A robot shows its state by a line of light along each side, just under the edge of its white hood.

Coordinates in mm: y to the rear, z from the floor.
- The hood's lower edge runs level at z = 296 up to y = -101, rises straight to z = 385 at y = -11, and runs level again. The two corners are blended with radii of 60 and 90.
- Between the steel body and the hood's inside there are 3.3 at z = 392, and more lower down.
- An LED strip 2.8 wide lies from y = 30 to 220, with its underside at z = 392, and shines down.
- The light must show as an even band about 4 high that follows the edge and stays between y = -90 and 260.
- The same piece should serve both sides; 800 a year.

The guide takes light at its top edge and gives it out below the hood, so it is a flat strip on end. Acrylic does this well, and a laser cuts it with smooth edges and no tool.

The sheet is 3 mm: it covers the 2.8 mm LEDs and still fits the 3.3 mm gap. It must be extruded sheet, which keeps to about 5%, so 3.15 at most; cast sheet of 3 mm may be up to 3.7 thick. The strip is 11 mm high. Its lower 4 mm show, and the upper 7 mm reach behind the hood to the LEDs at z = 392. Both edges are parallel to the hood's line, so the band keeps its height.

With clear faces the light would stay inside the sheet and leave only at the lower edge, towards the floor, so no band 4 high would show from the side. Both faces are therefore sanded matt over their lower 4 mm, where the light then scatters out; with both matt, the piece still serves both sides.

It is as long as the LEDs, from y = 30 to 220. In acrylic the light leans at most 42° from straight down, so over the strip's 11 mm it spreads only 10 mm beyond the LEDs. A guide from y = -65 to 230, with its front end down the slope, would stay all but dark over its front 85 mm and fade out over its rear 10 mm; a band down the slope as well would need LEDs along the slope. The hood's edge is level from y = 26 on, so the piece is a plain strip of 190 x 11. Being flat, it fits either side, with its matt edge down.

CAD program (build123d, mm):

```python
"""Light guide. Follows the hood's lower edge, and shows just under it.
Drawn lying flat: x here is the robot's y, y is its z, and z is the sheet's thickness."""

import math
from build123d import *

HOOD_Z = 296
HOOD_EDGE = [(-320, HOOD_Z), (-101, HOOD_Z), (-11, 385), (320, 385)]
HOOD_BLENDS = (60, 90)
STRIP_Y, STRIP_SHOWS, STRIP_H = (30, 220), 4, 11  # as long as the LEDs; both faces are sanded matt where it shows
THICK = 3
Z = Vector(0, 0, 1)


def block(x, y, z, mode=Mode.ADD):
    """A box between these pairs of limits."""
    with Locations((sum(x) / 2, sum(y) / 2, sum(z) / 2)):
        Box(abs(x[1] - x[0]), abs(y[1] - y[0]), abs(z[1] - z[0]), mode=mode)


def outline(points, radii=0):
    """A polygon with a radius for all corners, or one for each."""
    radii = radii if isinstance(radii, (list, tuple)) else [radii] * len(points)
    with BuildSketch() as shape:
        Polygon(*points, align=None)
        for point, radius in zip(points, radii):
            if radius:
                fillet(shape.vertices().sort_by_distance((*point, 0))[0], radius)
    return shape.sketch


def turns(points):
    """Left (1) or right (-1) at each inner point of a line."""
    ways = [Vector(b) - Vector(a) for a, b in zip(points, points[1:])]
    return [math.copysign(1, a.cross(b).Z) for a, b in zip(ways, ways[1:])]


def parallel(points, left):
    """The line that runs beside these points, on their left."""
    normals = [Z.cross(Vector(b) - Vector(a)).normalized() for a, b in zip(points, points[1:])]
    mitres = [(a + b) / (1 + a.dot(b)) for a, b in zip([normals[0], *normals], [*normals, normals[-1]])]
    return [tuple(Vector(p) + m * left)[:2] for p, m in zip(points, mitres)]


def under(line, blends, lower=0):
    """What lies under a blended line of the side view, lowered by so much."""
    points = parallel(line, -lower)
    return outline([*points, (points[-1][0], 0), (points[0][0], 0)], [0, *[r + s * lower for r, s in zip(blends, turns(line))], 0, 0, 0])


with BuildPart() as guide:
    extrude(under(HOOD_EDGE, HOOD_BLENDS, STRIP_SHOWS - STRIP_H), THICK, dir=Z)
    extrude(under(HOOD_EDGE, HOOD_BLENDS, STRIP_SHOWS), THICK, dir=Z, mode=Mode.SUBTRACT)
    block(STRIP_Y, (0, 500), (0, THICK), Mode.INTERSECT)

result = guide.part
```
